A ceramic navigation antenna has to be mounted on the front of a small satellite, and it cannot take screws itself. Design the piece between the two.

From the antenna's centre: the ceramic is 18 x 18 mm with 4 mm cropped off each corner, weighs 5 g and is glued on. Four M1.6 screws with 3.2 mm heads go at (±9.5, ±9.5), through a 0.8 mm circuit board into threads in a 3.96 mm wall. The board has bare earthed lands under the piece, which also serves as the antenna's ground. The antenna's feed tail comes down to the board 14.3 mm to the left of centre.

A solar cell, with the rim of its adhesive, begins 13.6 mm below the centre. Launch peaks at 42 g, or 2 N on the glue. Twenty a year.

Two newtons ask for no strength. What counts is a flat, conducting seat that holds the ceramic and earths it, so a plain aluminium plate will do: 5052-H32, laser-cut and tumbled, left bare so that it makes contact with the lands.

I make it 23.5 mm square. That puts 0.65 mm of metal outside each screw head, stays 1.8 mm clear of the solar cell and leaves the feed tail 2.5 mm of room at the left. The cropped corners of the ceramic keep about 1.9 mm from the heads, so the screws can be reached after gluing.

At 1.52 mm thick, a 6 mm screw has 3.7 mm left for the 3.96 mm wall and does not come out behind it. The holes are 1.8 mm and the corners R1.5.

CAD program (build123d, mm):

```python
"""Patch carrier."""

from build123d import *

CLEAR = {1.6: 1.8, 2: 2.2, 3: 3.4}
CARRIER = 23.5
CARRIER_T = 1.52
CARRIER_R = 1.5
CARRIER_SCREW = 9.5
BOTH = (1, -1)


def four(x, y):
    return [(i * x, j * y) for i in BOTH for j in BOTH]


with BuildPart() as carrier:
    with BuildSketch():
        RectangleRounded(CARRIER, CARRIER, CARRIER_R)
        with Locations(*four(CARRIER_SCREW, CARRIER_SCREW)):
            Circle(CLEAR[1.6] / 2, mode=Mode.SUBTRACT)
    extrude(amount=CARRIER_T)

result = carrier.part
```
